The running surface of our tracked carrier is made of separate pads, one on each chain link. We use 5,640 a year. Your part is the body that touches the ground; the plate inside it is designed already.

That plate is 100 mm along the track, 340 mm across and 15 mm thick, with 12 mm corners. Its inner face is the datum. The links bear directly on it, out to 53 mm on each side of the middle, and must keep bare steel there. Two M12 threads go right through the plate, 36 mm to each side of the middle; they take the studs that hold the pad to its link, and must stay free of rubber. Links follow each other at 130 mm.

The track is to be 400 mm wide, and the ground lies 38 mm from the datum. A pad normally carries about 2 kN, but on a kerb or stone it can see 35 kN. It must not mark asphalt and should still grip on soil.

Sparing asphalt and taking knocks both point to rubber. Natural rubber is pressed round the plate in a heated mould, which this number pays for. Meanwhile screw plugs, flush with the plate's outer face, keep the rubber out of its two threads; they come out through the bare side.

The pad is 124 mm long, leaving 6 mm to the next one. It is 400 mm wide, so 30 mm of rubber protects each end of the plate. Over the plate lies 5 mm of rubber, and the tread blocks stand 18 mm above that. Behind the plate there is none where the links bear; farther out 3 mm covers the steel.

The two tread blocks together form a T, whose edges bite in soil while the gaps let dirt out. Their sides taper so that the pad leaves the mould. Each has a ground face of about 10,000 mm², so even 35 kN under one of them presses it with only 3.5 MPa. A low tapered boss stands on the back on each side of the link.

The model, in FreeCAD:

```python
"""Track pad.

Z = 0 lies on the axes of the chain's pins, and Z points to the ground: the plate's inner face, which is the datum, is z = 22, and the ground is z = 60.
X runs along the track and Y across it.
"""

import math
import FreeCAD as App
import Part
from FreeCAD import Vector

PIN_Z = 60  # pins of the ground run, over the floor
LINK_BASE = 22
LINK_OUT = 53
PAD_L, PAD_W = 124, 400
PAD_IN, PAD_BASE = 19, 42  # inner face and tread floor of a pad, from the pins
CORE_L, CORE_W, CORE_T = 100, 340, 15  # wear plate inside the rubber: 35 kN under one side of the tread bend it with 900 MPa, and it yields at 1,200


def outline(points, z):
    """A closed wire at height z through corners (x, y) or (x, y, radius)."""
    runs = []
    for before, corner, after in zip(points[-1:] + points[:-1], points, points[1:] + points[:1]):
        at, radius = Vector(corner[0], corner[1], z), corner[2] if len(corner) > 2 else 0
        if not radius:
            runs.append((at,))
            continue
        back = (Vector(before[0], before[1], z) - at).normalize()
        ahead = (Vector(after[0], after[1], z) - at).normalize()
        half = back.getAngle(ahead) / 2
        reach, crest = radius / math.tan(half), radius / math.sin(half) - radius
        runs.append((at + back * reach, at + (back + ahead).normalize() * crest, at + ahead * reach))
    edges = []
    for run, following in zip(runs, runs[1:] + runs[:1]):
        if len(run) == 3:
            edges.append(Part.Arc(*run).toShape())
        edges.append(Part.LineSegment(run[-1], following[0]).toShape())
    return Part.Wire(edges)


def span(xs, ys, z, radius=0):
    """A rectangle between two x and two y."""
    return outline([(xs[0], ys[0], radius), (xs[1], ys[0], radius), (xs[1], ys[1], radius), (xs[0], ys[1], radius)], z)


def pad_body():
    """The outside of a track pad: a slab with thin ends, and two tread blocks that together form a T."""
    length, width, seat = PAD_L / 2, PAD_W / 2, LINK_OUT + 3
    profile = [(0, LINK_BASE), (seat, LINK_BASE), (seat + 2, PAD_IN), (CORE_W / 2 + 2, PAD_IN), (width, PAD_IN + 9), (width - 3, PAD_BASE), (0, PAD_BASE)]
    corners = [Vector(-length, y, z) for y, z in profile]
    slab = Part.Face(Part.makePolygon(corners + corners[:1])).extrude(Vector(PAD_L, 0, 0))
    tread = Part.makeLoft([
        outline([(2 - length, 9), (length - 4, 9), (length - 4, 48), (2, 74, 60), (-6, width - 8), (2 - length, width - 8)], PAD_BASE),
        outline([(7 - length, 14), (length - 9, 14), (length - 9, 43), (-3, 69, 60), (-12, width - 34), (7 - length, width - 34)], PIN_Z),
    ], True, True)
    boss = Part.makeLoft([  # the boss beside the link
        span((inset - 44, 44 - inset), (seat + 6 + inset, seat + 52 - inset), z)
        for z, inset in ((PAD_IN, 0), (PAD_IN - 8, 8))
    ], True, True)
    half = slab.multiFuse([tread, boss])
    return half.fuse(half.mirror(Vector(0, 0, 0), Vector(0, 1, 0))).removeSplitter()


core = Part.Face(span((-CORE_L / 2, CORE_L / 2), (-CORE_W / 2, CORE_W / 2), LINK_BASE, 12)).extrude(Vector(0, 0, CORE_T))

result = pad_body().cut(core).removeSplitter()
Part.show(result)
```
